- Keeps chips and fingers out of a jaw drive that is open at the underside of a robot's fork.
- Datum: centre of the carried pallet, x toward the robot, y sideways.
- Opening in the fork: corners at (125, ±38), (117, ±62), (63, ±62) and (102, ±12), plus a central bed that starts at x = 85, a round well of 43 mm about (111, 0) and a rod channel 16 mm wide that runs from the well to the block.
- Threads in the fork: M3 at (129, ±24), (126.5, ±49), (68, ±49) and (86, ±22).
- Keep clear of the pallet, 75 mm in radius, of a block that begins at x = 133, and of nuts 10 mm across flats at (75, ±73.5).
- Depth available below the fork: 8 mm.
- No working load, but knocks, coolant and frequent removal for service.
- One on each gripper, 200 grippers a year.

Nothing loads this cover except knocks, so a thin sheet is enough. It is laser-cut from 1.5 mm 304 stainless, which stands coolant without a coating and needs no tooling.

The outline follows the opening with a narrow lap, except at the rod channel. Toward the pallet its edge runs slanted on both sides and stays about 77 mm from the centre, 2 mm clear of the pallet. At the robot end it stops at x = 132.5, just short of the block. The rod channel runs on to the block, where the jaw cylinder's 26 mm mouth opens in the block's face and reaches 6 mm below the fork, with the gland 3.5 mm inside. So up to 4 mm stays open behind the cover's edge: it keeps fingers out, but chips can pass, and the cover as drawn misses that need. This end must get a tab 28 mm wide, bent down to 7.5 mm below the fork with its face at x = 131.5, and a 2 mm strip of NBR sponge glued over the bend and down that face. The strip is squeezed against the block and closes the mouth, while the steel stays 1.5 mm clear. Sideways it ends at 64 mm, before the nuts. The corners are rounded, since people handle it at every service.

Eight holes of 3.6 mm give the M3 screws 0.3 mm a side, so all of them start easily. With low button heads, cover and screws take little more than 3 mm of the 8 mm below the fork.

CAD program (FreeCAD, mm):

```python
"""Under cover."""

import math

import FreeCAD as App
import Part
from FreeCAD import Vector

SIDES = (1, -1)  # far, near


def mirrored(points):
    """The points (x, y, ...) and their images across y = 0."""
    return [(x, s * y, *rest) for s in SIDES for x, y, *rest in points]


def closed(half):
    """A whole outline from its half on +y."""
    return half + [(x, -y, *rest) for x, y, *rest in reversed(half)]


UNDER_T, UNDER_HOLE, UNDER_SCREWS = 1.5, 3.6, mirrored([(129, 24), (126.5, 49), (68, 49), (86, 22)])
UNDER_COVER = [(132.5, 53, 3), (117, 64, 3), (61, 64, 4), (62, 46, 4), (82, 16, 6)]


def rounded(corners):
    """A face through corners (x, y, radius)."""
    points = [Vector(x, y, 0) for x, y, _ in corners]
    arcs = []
    for i, (_, _, radius) in enumerate(corners):
        corner = points[i]
        before = (points[i - 1] - corner).normalize()
        after = (points[(i + 1) % len(points)] - corner).normalize()
        half_angle = before.getAngle(after) / 2
        setback = radius / math.tan(half_angle)
        middle = (before + after).normalize() * (radius / math.sin(half_angle) - radius)
        arcs.append((corner + before * setback, corner + middle, corner + after * setback))

    edges = []
    for i, (start, middle, end) in enumerate(arcs):
        edges.append(Part.Arc(start, middle, end).toShape())
        edges.append(Part.LineSegment(end, arcs[(i + 1) % len(arcs)][0]).toShape())
    return Part.Face(Part.Wire(edges))


cover = rounded(closed(UNDER_COVER)).extrude(Vector(0, 0, UNDER_T))
for x, y in UNDER_SCREWS:
    cover = cover.cut(Part.makeCylinder(UNDER_HOLE / 2, UNDER_T, Vector(x, y, 0)))

result = cover
Part.show(result)
```
